- Stops the piston of an electric cylinder from turning with its screw. Two work opposite each other.
- Datum: the cylinder's axis.
- The barrel is aluminium with a bore of 46 mm radius. Each key runs in a lengthwise groove 12.3 mm wide, whose floor is at 50.5 mm.
- The aluminium piston has a radius of 45.5 mm. A pocket will be cut in it to suit the key, its floor at 39 mm; 34 mm of length is free between other grooves.
- Torque: 18 N m at peak, shared by both keys, in either direction.
- Sliding speed up to 333 mm/s over a 250 mm stroke, without grease.
- The barrel must not wear.
- The barrel slides on over the keys.
- 360 a year.

The barrel is the costly half of this pair, so the key is the part that should wear. Acetal slides dry on aluminium and is easily milled from plate.

The key is 12 mm wide in the 12.3 mm groove and 30 mm long, which leaves room for its pocket within the free 34 mm. It is 10.7 mm high: from the pocket's floor at 39 mm it reaches 49.7 mm, so it enters the groove by 3.7 mm and stays 0.8 mm off the floor. It bears on its flanks only.

At peak each key takes 9 N m / 48 mm = 188 N. On 3.7 × 24 mm of straight flank that is 2.1 MPa. At 333 mm/s this makes 0.7 MPa·m/s, some seven times the 0.1 that dry acetal stands for long. So at that speed the peak may last only moments; steadily the pair carries about 2.5 N m. Wear life is to be tested.

The 3 mm corner radii match a cutter in the pocket, and a 0.5 mm chamfer eases the foot in. Pocket and groove hold the key captive without a screw.

CAD program (CadQuery, mm):

```python
"""Guide key. Two run dry in the barrel's grooves and keep the piston from turning; they wear, and the barrel doesn't.
The foot is z = 0, 39 mm from the cylinder's axis; z points outward, and x runs along the cylinder"""

import cadquery as cq

LEAD_IN = 0.5  # chamfer round the foot
KEYWAY_TO = 50.5
GUIDE_L = 30
GUIDE_W = 12
GUIDE_R = 3
GUIDE_FLOOR = 39
GUIDE_GAP = 0.8  # to the groove's floor: the keys bear on their flanks only
GUIDE_H = KEYWAY_TO - GUIDE_GAP - GUIDE_FLOOR

result = (
    cq.Workplane("XY")
    .box(GUIDE_L, GUIDE_W, GUIDE_H, centered=(True, True, False))
    .edges("|Z")
    .fillet(GUIDE_R)
    .faces("<Z")
    .edges()
    .chamfer(LEAD_IN)
)
```
